- A robot's skirt comes as two painted ABS half shells, 3 mm thick, which meet edge to edge on the middle line. This part joins them from inside at the front, at knee height. The seam outside is filled and painted over, so it must not open or step.
- Datum: the point on the seam 350 mm above the floor.
- The inner surface there leans back about 10°. It is straight within 1 mm over 90 mm up and down, and falls away by about 1 mm at 20 mm either side.
- Load: at worst a visitor's 100 N, pulling across the seam.
- Indoors, never removed.
- 100 a year.

A filled seam cracks if the halves move, so the strap has to bond over a wide area and follow the shell closely. ABS cements to ABS, and the shell's double curve rules out a plain strip of sheet. I print the strap solid in ABS.

It is 40 mm wide and 180 mm long, which gives each half 20 x 180 = 3,600 mm² of bond. A pull of 100 N is then only 0.03 MPa in the cement.

The outer face copies the inside of the skirt with a 0.15 mm gap for the cement. The back is flat, so the part lies on the printer's bed without supports. This makes the strap nearly 4 mm thick at the seam, where it bridges the joint, and about 3 mm at its long edges.

CAD program (CadQuery, mm):

```python
"""Knee strap."""

import math
import cadquery as cq

WALL = 3
MID_X = 20  # the widest line of every oval
SKIRT_ROWS = [(0, -281, 280, 286, 2.35), (96, -265, 272, 275, 2.3), (220, -241, 256, 256, 2.2), (350, -218, 233, 238, 2.15), (480, -196, 199, 220, 2.1), (620, -167, 153, 197, 2.05), (780, -118, 98, 166, 2)]
HIP_Z, HIP_SLOPE = 646, 0.68  # the slanted step between skirt and waist: height at x = 0, rise a mm
SKIRT_FOOT = 96
SEAM_DRAFT = 1.8  # the skirt parts on its middle plane
CEMENT = 0.15
SEAM_STRAP, STRAP_HEIGHT = (40, 180, 4), 350  # width, length, thickness; the middle


def sin(degrees):
    return math.sin(math.radians(degrees))


def cos(degrees):
    return math.cos(math.radians(degrees))


def tan(degrees):
    return math.tan(math.radians(degrees))


def oval_radius(turn, fullness):
    return (abs(cos(turn)) ** fullness + abs(sin(turn)) ** fullness) ** (-1 / fullness)


def between(rows, z):
    """The row at height z, on smooth curves through the given rows."""
    k = max(0, min(len(rows) - 2, sum(row[0] <= z for row in rows) - 1))
    before, low, high, after = rows[max(k - 1, 0)], rows[k], rows[k + 1], rows[min(k + 2, len(rows) - 1)]
    step = high[0] - low[0]
    t = (z - low[0]) / step
    return [(1 + 2 * t) * (1 - t) ** 2 * low[i] + t * t * (3 - 2 * t) * high[i]
            + t * (1 - t) * step * ((1 - t) * (high[i] - before[i]) / (high[0] - before[0]) - t * (after[i] - low[i]) / (after[0] - low[0])) for i in (1, 2, 3, 4)]


def oval_point(rows, turn, z, inset=0, slope=0):
    """The point of the skin at turn degrees from the back, on the plane through z that rises by slope; inset goes into the wall."""
    height = z
    for _ in range(12 if slope else 1):
        depth = [inset * math.hypot(1, b - a) for a, b in zip(between(rows, height - 0.5), between(rows, height + 0.5))]
        front, back, half, fullness = between(rows, height)
        radius = oval_radius(turn, fullness)
        x = MID_X + radius * cos(turn) * (back - depth[1] - MID_X if cos(turn) > 0 else MID_X - front - depth[0])
        height = z + slope * x
    return cq.Vector(x, radius * sin(turn) * (half - depth[2]), height)


def on_skin(turn, z, inset=0, rows=SKIRT_ROWS):
    """A place on the skin: its z points out of it, its x runs level along it."""
    along = oval_point(rows, turn + 0.1, z, inset) - oval_point(rows, turn - 0.1, z, inset)
    up = oval_point(rows, turn, z + 0.5, inset) - oval_point(rows, turn, z - 0.5, inset)
    return cq.Location(cq.Plane(oval_point(rows, turn, z, inset), along, along.cross(up)))


def half_oval(rows, z, slope, inset, past):
    """The left half of a section, which reaches past the seam by past."""
    points = [oval_point(rows, turn, z, inset, slope) for turn in range(180, 361, 10)]
    lean = tan(SEAM_DRAFT)
    ways = [cq.Vector(lean, -1, lean * slope), cq.Vector(lean, 1, lean * slope)]
    reach = [(points[1] - points[0]).Length, (points[-1] - points[-2]).Length]
    curve = cq.Edge.makeSpline(points, tangents=[way * length for way, length in zip(ways, reach)], parameters=[float(i) for i in range(len(points))], scale=False)
    corners = [points[-1], points[-1] + ways[1] * past, points[0] - ways[0] * past, points[0]]
    return cq.Wire.assembleEdges([curve, *(cq.Edge.makeLine(a, b) for a, b in zip(corners, corners[1:]))])


def skirt_body(inset, past):
    """The left half of the skirt as a solid. Its sections tilt toward the hip."""
    hip, slope = HIP_Z - 0.6 * inset, HIP_SLOPE * (1 + inset / 200)  # so that the wall keeps its thickness over the hip
    skirt = [half_oval(SKIRT_ROWS, SKIRT_FOOT + (hip - SKIRT_FOOT) * k / 10, slope * (k / 10) ** 2, inset, past) for k in range(11)]
    return cq.Solid.makeLoft(skirt)


(width, length, thickness), place = SEAM_STRAP, on_skin(180, STRAP_HEIGHT)
skirt = cq.Workplane(obj=skirt_body(WALL, 1).moved(cq.Location((0, 0, -CEMENT)) * place.inverse))

result = (
    cq.Workplane("XY", origin=(0, 0, -WALL - thickness))
    .box(width / 2, length, 20, centered=(False, True, False))
    .intersect(skirt)
    .mirror("YZ", union=True)
)
```
